- Job: keep dust and water jets (IP65) out of the switch room of a valve actuator, at the joint between its aluminium housing and a removable cover.
- Datum: the indicator shaft's axis, x and y in the plane of the joint.
- Housing rim: outside x −46 to 64, y −50 to 40, corners R5; flat, 4 mm wide. The cover's foot has the same outline and is 3.5 mm wide.
- Four M5 screws at x −40 and 49, y −44 and 34. Both faces widen round them, to at least Ø10. The screw holes in the cover are open to the weather.
- Gap between the faces with the screws tight: 1.6 mm.
- A capacitor stands up through the joint at x −12 to 29, y −45 to −22.
- No pressure difference to hold. Surroundings to 50 °C; greased gears below.
- Quantity: 3,000 a year.

A flat joint with no pressure across it needs only a flat gasket. I cut it in one piece from 2 mm nitrile sheet, so there is no seam to leak, and nitrile stands the grease. Closing to 1.6 mm squeezes it by 0.4 / 2 = 20%.

The outline follows the rim, 110 x 90 mm. The band is 4 mm wide, like the rim, and passes the capacitor with 1 mm to spare.

The screws stand 6 mm in from the edge, so their holes would break through the inner side of a 4 mm band. Water that came down a screw would then be inside. Each hole therefore gets a round ear of Ø11.6, which leaves 3.2 mm of rubber between the hole and the switch room. The holes are Ø5.2, close enough for the M5 screws to keep the thin band in line with the rim.

The model, in CadQuery:

```python
"""Top gasket."""

import cadquery as cq


def grid(us, vs):
    return [(u, v) for u in us for v in vs]


WALL = 4
DECK = ((-46, 64), (-50, 40))
DECK_TAPS = grid((-40, 49), (-44, 34))
TAP_D = 5
GASKET = 2


def oblong(us, vs, radius):
    (u0, u1), (v0, v1) = us, vs
    return (
        cq.Workplane("XY")
        .center((u0 + u1) / 2, (v0 + v1) / 2)
        .rect(u1 - u0, v1 - v0)
        .extrude(GASKET)
        .edges("|Z")
        .fillet(radius)
    )


def inset(extent, by):
    return [(low + by, high - by) for low, high in extent]


outside = oblong(*DECK, 5)
opening = oblong(*inset(DECK, WALL), 3)
taps = cq.Workplane("XY").pushPoints(DECK_TAPS)

sheet = (
    outside
    .cut(opening)
    .union(taps.circle(TAP_D / 2 + 3.3).extrude(GASKET))
    .cut(taps.circle(TAP_D / 2 + 0.1).extrude(GASKET))
)

result = sheet
```
